Design the piece that joins a robot's right elbow to the drive that twists its forearm. Datum is the elbow axis in the arm's middle plane, with the forearm hanging. The elbow's output face is 35 mm outboard, with a 30 mm pilot, six M4 threads and a 3 mm dowel on a 40 mm circle, and a lead coming out of its centre. The dowel stands out 3 mm, midway between two threads and 17 degrees forward of straight up. Inboard of that face a fixed cover fills 45 mm radius round the axis. The twist drive is 46 mm across, on a vertical axis 20 mm behind the elbow's. It stands on a face 86 mm down and points downward through it, with a 30 mm pilot and four M3 threads on a 38 mm circle. Covers screw on from both sides, 41.5 mm from that axis, each with two M3 screws 18 mm apart and 89.5 mm down, and the outer one leaves 52 mm outboard. The elbow gives 75 N m, and the upper arm can bend the forearm sideways with 57 N m. Make 200 a year.

Sideways bending is the hard case, because the piece starts at one side of the arm. It is an angle milled from solid 7075, each leg finished from its own side, then anodised.

The upright leg is a thick spine. Its inner face is 25 mm out, 2 mm clear of the twist drive, and it is cut back to 47.5 mm radius round the elbow to pass the fixed cover. At its narrowest it is 28 x 16 mm. Of the 57 N m about 44 is left there, which gives 37 MPa. A 6 mm web alone would see 260 MPa. The spine's most stressed place is just under the elbow's output, at an estimated 80 MPa.

Higher up the spine grows outward to 46 mm, and the M4 heads sink into it. A groove and a slot lead the cable through.

The foot is a 7 mm flange with the drive's 30 mm bore right through it. The drive's M3 heads sink into it from below, in four counterbores 6 mm across and 3 mm deep, which leave 1 mm of wall to the bore. Flats on both its sides have M3 threads for the covers.

About 42 N m of the sideways bending passes through the foot. One 46 mm recess for all four heads would be simpler to mill, but across the screw holes it would leave 4 mm between two thin rims, and about 770 MPa, far past the yield of 7075. With the counterbores the foot sees about 320 MPa at most, across the screw holes, which is some two thirds of yield.

CAD program (CadQuery, mm):

```python
"""Right forearm bracket."""

import math
import cadquery as cq

ELBOW_AHEAD = 20  # the elbow axis lies in front of both twist axes
CLEAR = {3: 3.4, 4: 4.5}
COUNTERBORE = {3: 6.5, 4: 8}
DOWEL = 3

# output of the medium unit, which turns the elbow
MEDIUM_PILOT = 30
MEDIUM_OUT_CIRCLE = 40
MEDIUM_OUT_COUNT = 6

# mounting face of the small unit, which twists the forearm
SMALL_NOSE = 30  # pilot of the mounting face
SMALL_MOUNT_CIRCLE = 38
SMALL_MOUNT_COUNT = 4
SMALL_PLATE = 4  # thickness of the link that carries the unit

ARM_PLATE = 6
ELBOW_FACE = 35
FOREARM_SPINE = (25, 46)
FOREARM_MOUNT = -86
SHELL_FLAT = 41.5  # the arm shells bear on flats this far from the arm's axis
SHELL_SCREW_X = 9
ELBOW_R = 44.5


def polar(radius, angle, centre=(0, 0)):
    return centre[0] + radius * math.cos(math.radians(angle)), centre[1] + radius * math.sin(math.radians(angle))


def belt(plane, *circles):
    """The outline of a belt laid anticlockwise round circles (u, v, radius); a negative radius presses in from outside."""
    normals = []
    for a, b in zip(circles, circles[1:] + circles[:1]):
        normals.append(math.degrees(math.atan2(b[1] - a[1], b[0] - a[0]) - math.acos((a[2] - b[2]) / math.dist(a[:2], b[:2]))))
    sketch = plane
    for k, (u, v, r) in enumerate(circles):
        start = normals[k - 1]
        sweep = (normals[k] - start) % 360 if r > 0 else -((start - normals[k]) % 360)
        first, middle, last = (polar(r, start + sweep * t, (u, v)) for t in (0, 0.5, 1))
        sketch = sketch.lineTo(*first) if k else sketch.moveTo(*first)
        sketch = sketch.threePointArc(middle, last)
    return sketch.close()


CUFF_SCREWS = [(x - ELBOW_AHEAD, FOREARM_MOUNT - 3.5) for x in (SHELL_SCREW_X, -SHELL_SCREW_X)]


def make_left_forearm_bracket():
    """From the elbow unit's output to the forearm twist unit."""
    x, low, (inner, outer) = -ELBOW_AHEAD, FOREARM_MOUNT - 7, FOREARM_SPINE
    plate_top = ELBOW_FACE + ARM_PLATE

    # web, with room for the elbow unit inside and a thinner lower end outside
    web = (
        belt(cq.Workplane("XZ", origin=(0, outer, 0)), (0, 0, 26.5), (x, -66, 14), (x, -110, 14), (x + 44, -78, -30))
        .extrude(outer - inner)
        .cut(cq.Workplane("XY").box(120, 120, 60, centered=(True, True, False)).translate((0, 0, low - 60)))
        .cut(cq.Workplane("XZ", origin=(0, ELBOW_FACE, 0)).circle(ELBOW_R + 3).extrude(ELBOW_FACE - inner))
        .cut(cq.Workplane("XY").box(120, 20, 100, centered=(True, False, False)).translate((0, plate_top, -62 - 100)))
    )

    # way of the lead
    web = (
        web.pushPoints([polar(23, 253)])
        .slot2D(46 + 13, 13, 253)
        .cutBlind(outer - plate_top)
        .pushPoints([polar(51.5, 253)])
        .slot2D(13 + 10.4, 10.4, 253)
        .cutBlind(outer - inner)
    )

    # pilot bore, screw holes and dowel hole on the elbow unit's output
    thick = outer - ELBOW_FACE
    first = 73 + 180 / MEDIUM_OUT_COUNT
    web = (
        web.pushPoints([(0, 0)])
        .circle(MEDIUM_PILOT / 2)
        .cutBlind(thick)
        .polarArray(MEDIUM_OUT_CIRCLE / 2, first, 360, MEDIUM_OUT_COUNT)
        .circle(CLEAR[4] / 2)
        .cutBlind(thick)
        .polarArray(MEDIUM_OUT_CIRCLE / 2, first, 360, MEDIUM_OUT_COUNT)
        .circle(COUNTERBORE[4] / 2)
        .cutBlind(outer - plate_top)
        .pushPoints([polar(MEDIUM_OUT_CIRCLE / 2, 73)])
        .circle((DOWEL + 0.02) / 2)
        .cutBlind(thick)
    )

    # foot that carries the forearm twist unit
    foot = (
        cq.Workplane("XY", origin=(0, 0, low))
        .polyline([
            (x + 14, SHELL_FLAT), (x - 14, SHELL_FLAT), (x - 14, 23), (x - 30, 0),
            (x - 14, -SHELL_FLAT), (x + 14, -SHELL_FLAT), (x + 30, 0), (x + 14, 23),
        ])
        .close()
        .extrude(FOREARM_MOUNT - low)
    )
    foot = (
        foot.edges("|Z")
        .edges(cq.selectors.BoxSelector((x - 20, 22, low - 1), (x + 20, 24, FOREARM_MOUNT + 1)))
        .fillet(6)
    )
    foot = foot.edges("<X or >X").fillet(26)
    foot = (
        foot.faces("<Z")
        .workplane(origin=(x, 0, low))
        .pushPoints([(0, 0)])
        .hole(SMALL_NOSE)
        .polarArray(SMALL_MOUNT_CIRCLE / 2, 180 / SMALL_MOUNT_COUNT, 360, SMALL_MOUNT_COUNT)
        # one recess for all heads would leave the foot too weak
        .cboreHole(CLEAR[3], COUNTERBORE[3] - 0.5, FOREARM_MOUNT - SMALL_PLATE - low)
    )

    bracket = web.union(foot)
    for side in (1, -1):
        bracket = bracket.cut(
            cq.Workplane("XZ", origin=(0, side * 50, 0))
            .pushPoints(CUFF_SCREWS)
            .circle(3 / 2)
            .extrude(side * (50 - (SHELL_FLAT - 9)))
        )
    return bracket


left = make_left_forearm_bracket()

result = left.mirror("XZ")
```
